Design the side of a floor stand for a boring machine; 600 a year. Two of these, facing each other, carry a 130 kg machine bed. Datum: floor, middle of the length, outer face.

- The bed rests at 608 mm. Its wall stands 47 mm inward, along the full length, and its M8 foot bolts are at ±250 along, 22 inward.
- A cross angle bolts on each end face, at ±310: M8, 22 inward, 29 up.
- A front panel bolts on one end face: M8, 22 inward, 428 and 578 up.
- A shelf 568 long goes in between the ends and bolts flat to the inner face: M8 at 0 and ±253 along, 127 up.

Half the weight, 640 N, comes down on each side. The workshop is dry but dusty. The same piece must serve left and right.

Every neighbour wants a flat face with bolts: one on top, one at each end, one inside. A single folded sheet gives all four, so the panel is laser-cut from 3.04 mm S235, folded and powder coated.

The top is folded inward as a 55 mm flange, because the bed's wall lands 47 mm in. Over the 605 mm of its fold the flange bends with 640 x 44 / 932 = 30 MPa.

The ends fold into uprights, also 55 mm deep, with a 25 mm return lip that stiffens their free edge. The lips leave 570 mm between them, so the 568 mm shelf passes. The top flange caps the uprights with a gap of 0.4 mm, and the corners are relieved 7.6 mm from the outside so that the bends don't tear.

All holes are 9 mm for M8. Both ends have the front panel's holes, so one blank serves left and right.

The part in build123d (millimetres):

```python
"""Side panel."""

from build123d import *

REAR = (1, 0, 0)
RIGHT = (0, -1, 0)
UP = (0, 0, 1)
DOWN = (0, 0, -1)
CLEAR = {4: 4.5, 5: 5.5, 6: 6.6, 8: 9, 10: 11, 14: 14.5}
RELIEF, CORNER_GAP = 2.5, 0.4  # thicknesses from the outside of a bend; between flanges that meet
STAND_L, STAND_W, STAND_H, STAND_T = 620, 380, 608, 3.04
FLANGE_W, FLANGE_LIP, FLANGE_BOLT_Y = 55, 25, 168
PANEL_BOLT_Z = (428, 578)
BRACE_BOLT_Z = 29
SHELF_BOLT_X, SHELF_BOLT_Z = (-253, 0, 253), 127
BED_BOLT_X = (-250, 250)


def across(x):
    return Plane.YZ.offset(x)


def plan(z):
    return Plane.XY.offset(z)


def seat(at, way=UP, spin=0):
    """The place of a piece whose own z points that way."""
    return Plane(at, x_dir=UP if way[0] else REAR, z_dir=way).location * Rot(0, 0, spin)


def centred(width, middle=0):
    return middle - width / 2, middle + width / 2


def symmetric(half):
    return [*half, *[(-u, *rest) for u, *rest in reversed(half)]]


def outline(plane, points):
    """A sketch through corners (u, v) or (u, v, radius)."""
    with BuildSketch(plane) as sketch:
        with BuildLine():
            Polyline(*[p[:2] for p in points], close=True)
        make_face()
        for u, v, r in (p for p in points if len(p) > 2 and p[2]):
            fillet(sketch.vertices().sort_by_distance((u, v, 0))[0], r)
    return sketch.sketch


def block(xs, ys, zs, mode=Mode.ADD):
    with Locations((sum(xs) / 2, sum(ys) / 2, sum(zs) / 2)):
        Box(*(abs(b - a) for a, b in (xs, ys, zs)), mode=mode)


def boss(places, way, d, length, mode=Mode.ADD):
    with Locations(*[seat(at, way) for at in places]):
        Cylinder(d / 2, length, align=(Align.CENTER, Align.CENTER, Align.MIN), mode=mode)


def drill(places, way, d, depth):
    boss(places, way, d, depth, Mode.SUBTRACT)


def prism(plane, points, length, mode=Mode.ADD):
    extrude(outline(plane, points), length, dir=plane.z_dir, mode=mode)


t, relief, half, inset = STAND_T, RELIEF * STAND_T, STAND_L / 2, STAND_W / 2 - FLANGE_BOLT_Y
upright = [(half, 0, 2 * t), (half, -FLANGE_W, 2 * t), (half - FLANGE_LIP, -FLANGE_W), (half - FLANGE_LIP, t - FLANGE_W), (half - t, t - FLANGE_W, t), (half - t, -t, t)]
with BuildPart() as panel:
    prism(plan(0), symmetric(upright), STAND_H - t - CORNER_GAP)
    block(centred(STAND_L), (-relief, 0), (STAND_H - relief, STAND_H), Mode.SUBTRACT)
    prism(across(relief - half), [(0, 0), (0, STAND_H, 2 * t), (-FLANGE_W, STAND_H), (-FLANGE_W, STAND_H - t), (-t, STAND_H - t, t), (-t, 0)], STAND_L - 2 * relief)
    block(centred(STAND_L), (-FLANGE_W, -relief), (STAND_H - t, STAND_H))  # the top flange caps the uprights
    drill([(-STAND_L / 2, -inset, z) for z in (BRACE_BOLT_Z, *PANEL_BOLT_Z)], REAR, CLEAR[8], STAND_L)
    drill([(x, 0, SHELF_BOLT_Z) for x in SHELF_BOLT_X], RIGHT, CLEAR[8], t)
    drill([(x, -inset, STAND_H) for x in BED_BOLT_X], DOWN, CLEAR[8], t)

result = panel.part
```
